The moving rod of a small screw actuator slides 85 mm through a gland with a 10 × 1.5 mm O-ring wiper, while an M8 screw turns inside it. Its rear end is soldered into a nut's 10.1 mm socket, 4 mm deep; its front end enters an eye's 10.1 mm socket, 10 mm deep, and is held there by a 3 mm cross dowel 5 mm from the tip, and the two socket floors are 158 mm apart. It carries up to 620 N, whose line passes 4.2 mm beside the rod's axis at the gland when fully out, and two are needed a year.

A screw inside and a wiper outside call for a smooth tube. Polished 304 tube of 10 × 0.8 mm has an 8.4 mm bore, which clears the M8 screw by 0.2 mm all round, and it is bought with a surface fit for the O-ring.

Its section is 23 mm², so 620 N gives 27 MPa. The offset at the gland adds 620 × 4.2 / 49, or 53 MPa. Together that is 80 MPa, well within 304.

The tube is sawn to 158 mm and cross drilled 3 mm for the dowel. A taper of 15 degrees, 1.5 mm long, brings the tip to 9.2 mm so that it opens the wiper when the gland is pushed on. Later it lies hidden in the eye's socket. The edges that pass the wiper are polished round so they do not cut it.

The model, in build123d:

```python
"""Nose rod."""

from math import asin, atan2, cos, degrees, dist, hypot, radians, sin, sqrt, tan
from build123d import *

NOSE_HINGE, TAIL_HINGE = (-156, 25), (259, 25)
TAIL_ANGLE = 85
STAIR_ANGLE = 31
NOSE_RANGE, TAIL_RANGE = (-STAIR_ANGLE, 45), (-TAIL_ANGLE - STAIR_ANGLE, 0)  # degrees through which each actuator swings its hinged section, lowest first
TAIL_CLEAR = -17
SECTION = {"Nose": dict(length=204, ear=(253, 56), pivot=(-142, 93), drop=8.5, shift=0, extra=0, range=NOSE_RANGE, signals=(0,)),
           "Tail": dict(length=220, ear=(279, 62), pivot=(230, 76), drop=-11, shift=30, extra=15, range=TAIL_RANGE,
                        signals=(-TAIL_ANGLE, TAIL_CLEAR))}
BARREL_END = 141
GLAND_PILOT = 1.5
NUT_SOCKET = 4
OVERRUN = 1.5
ROD_D, ROD_WALL = 10, 0.8
ROD_LEAD_IN = (1.5, 15)  # ISO 3601-2, length and angle: it opens the wiper as the gland goes on, and then lies in the eye
EYE_BACK = 18
EYE_SOCKET = 10
EYE_PIN = 3


def polar(radius, angle, about=(0, 0)):
    return about[0] + radius * cos(radians(angle)), about[1] + radius * sin(radians(angle))


def heading(a, b):
    return degrees(atan2(b[1] - a[1], b[0] - a[0]))


def to_world(point, origin, angle):
    return polar(hypot(*point), angle + heading((0, 0), point), origin)


def run(a, b):
    """The straight from circle a to circle b. A circle is (x, y, r), passed anticlockwise, or clockwise if r < 0."""
    side = heading(a, b) + degrees(asin((a[2] - b[2]) / dist(a[:2], b[:2]))) - 90
    return polar(a[2], side, a), polar(b[2], side, b)


def straights(circles, closed=True):
    circles = [(*c, 0)[:3] for c in circles]
    return [run(a, b) for a, b in zip(circles, circles[1:] + circles[:closed])]


def course(circles, closed=True):
    """A wire of straights and arcs round the circles."""
    lines, edges = straights(circles, closed), []
    for (start, end), following in zip(lines, lines[1:] + (lines[:1] if closed else [None])):
        edges.append(Edge.make_line(start, end))
        if following and dist(end, following[0]) > 1e-6:
            edges.append(Edge.make_tangent_arc(end, Vector(end) - Vector(start), following[0]))
    return Wire(edges)


def outline(*circles):
    face = Face(course(circles))
    return face if face.normal_at().Z > 0 else -face


def half_section(*points):
    """A turned piece's section, as (diameter, z)."""
    return Plane.XZ * outline(*[(d / 2, z) for d, z in points])


def through(at, along, d, depth):
    return Solid.make_cylinder(d / 2, depth, Plane(at, z_dir=along))


def cut(*bodies):
    add(list(bodies), mode=Mode.SUBTRACT)


def ear_pin(kind, lifted=0):
    along, up = SECTION[kind]["ear"]
    return to_world((along, -up), NOSE_HINGE, 180 - lifted) if kind == "Nose" else to_world((along, up), TAIL_HINGE, TAIL_ANGLE + lifted)


def reach(kind, lifted=0):
    """Where an actuator's eye lies along its screw."""
    return sqrt(dist(SECTION[kind]["pivot"], ear_pin(kind, lifted)) ** 2 - SECTION[kind]["drop"] ** 2) - SECTION[kind]["shift"]


def nut_stop(kind):
    return BARREL_END + SECTION[kind]["extra"] - GLAND_PILOT


def rod_length(kind):
    return round(reach(kind, SECTION[kind]["range"][0]) - EYE_BACK + EYE_SOCKET - nut_stop(kind) + NUT_SOCKET + OVERRUN)


kind = "Nose"

length, bore, (lead, angle) = rod_length(kind), ROD_D - 2 * ROD_WALL, ROD_LEAD_IN
with BuildPart() as rod:
    revolve(half_section((bore, 0), (ROD_D, 0), (ROD_D, length - lead), (ROD_D - 2 * lead * tan(radians(angle)), length), (bore, length)), Axis.Z)
    cut(through((0, -ROD_D, length - EYE_SOCKET / 2), (0, 1, 0), EYE_PIN, 2 * ROD_D))

result = rod.part
```
